An instructor's console rides in the cabin of a moving simulator. It is a welded box with two monitors in its front; this part closes the rear.

- Heights count from the underside of the console's base plate.
- The base is 8 mm thick and runs 15 mm out behind the side plates.
- The two side plates end in straight upright rear edges. Their outer faces are 626 mm apart.
- The console's flat top lies at 1,400 mm and ends level with the same rear edges.
- Cables enter through a side plate; monitors are fitted from the front.
- The box must not rack sideways as the cabin shakes. Each monitor weighs 8 kg.
- Twelve a year.

Nothing has to pass through the rear, so a plain closed sheet does two jobs: it covers the cables and acts as a shear panel that keeps the box square.

It is 626 mm wide, flush with the outer faces of the side plates, and covers their edges, where it is welded. It stands on the base at 8 mm and ends at 1,400 mm, which makes it 1,392 mm high. The base's 15 mm behind the side plates gives it a ledge to stand on.

I choose 3 mm mild steel S235, laser-cut. It welds readily to the base and sides, and the whole console is painted afterwards. At 626 x 1,392 x 3 mm it weighs 20.5 kg. It has no folds, since welds hold its foot and both sides.

CAD program (FreeCAD, mm):

```python
"""Console back, drawn lying flat: y is the height above the underside of the base plate, and z = 0 is the middle of the sheet's thickness."""

import FreeCAD as App
import Part
from FreeCAD import Vector

COVER_T = 3
CONSOLE_W = 620
CONSOLE_BASE_T = 8

CONSOLE_CORNERS = [(-380, 640), (-380, 700), (-130, 720), (60, 1400), (200, 1400)]

result = Part.makeBox(
    CONSOLE_W + 2 * COVER_T,
    CONSOLE_CORNERS[-1][1] - CONSOLE_BASE_T,
    COVER_T,
    Vector(-CONSOLE_W / 2 - COVER_T, CONSOLE_BASE_T, -COVER_T / 2),
)
Part.show(result)
```
